A battery pack is held to a server's shroud by one M3 screw that passes through its circuit board. Between board and shroud lies the pack's plastic floor, which would creep if clamped. This part carries the clamp load past it. Heights are from the shroud's seat.

- Board underside at 4.4 mm; clear of copper and parts within 8.8 mm diameter.
- Clamp load: 1000 N. Keep the pressure on the FR4 board under 50 MPa.
- The screw floats 0.4 mm to every side.
- A ferrule is soldered into a 5.1 mm hole in the board; its solder may stand slightly below the board.
- The plastic floor can be shaped to suit, and must be held down by this part.
- Indoor air; must not rust.
- 20,000 a year.

The part is a short headed tube, 4.4 mm high, so the load goes straight from board to seat. Free-cutting steel 11SMnPb30 turns quickly, and bore, mouth and head come out of one chucking. Nickel plating keeps off rust.

The bore is 4 mm, which clears a 3 mm screw that floats 0.4 mm each way. With a 6 mm shank the wall section is 15.7 mm2, and 1000 N gives 64 MPa, easy for steel.

The board is the weaker side. A 7.8 mm head spreads the load there. Its mouth is countersunk to 5.6 mm to clear the solder, which leaves a ring of 23 mm2 and 43 MPa on the FR4. The head is 1.2 mm thick, and its rim overhangs the shank by 0.9 mm to hold the floor down.

The model, in CadQuery:

```python
"""Limiter. Reaches from the host, z = 0, to the board, so that the screw clamps no moulding. Its head holds the base down."""

import cadquery as cq

SPLIT = 6
LIMITER_D, LIMITER_BORE, LIMITER_MOUTH, LIMITER_HEAD_D, LIMITER_HEAD_H = 6, 4, 5.6, 7.8, 1.2
BOARD_T = 1.6
BOARD_Z = SPLIT - BOARD_T

limiter = (
    cq.Workplane("XY")
    .circle(LIMITER_D / 2)
    .extrude(BOARD_Z)
    .faces(">Z")
    .workplane(offset=-LIMITER_HEAD_H)
    .circle(LIMITER_HEAD_D / 2)
    .extrude(LIMITER_HEAD_H)
    .faces(">Z")
    .workplane()
    .cskHole(LIMITER_BORE, LIMITER_MOUTH, 90)  # the mouth clears the ferrule's solder
)

result = limiter
```
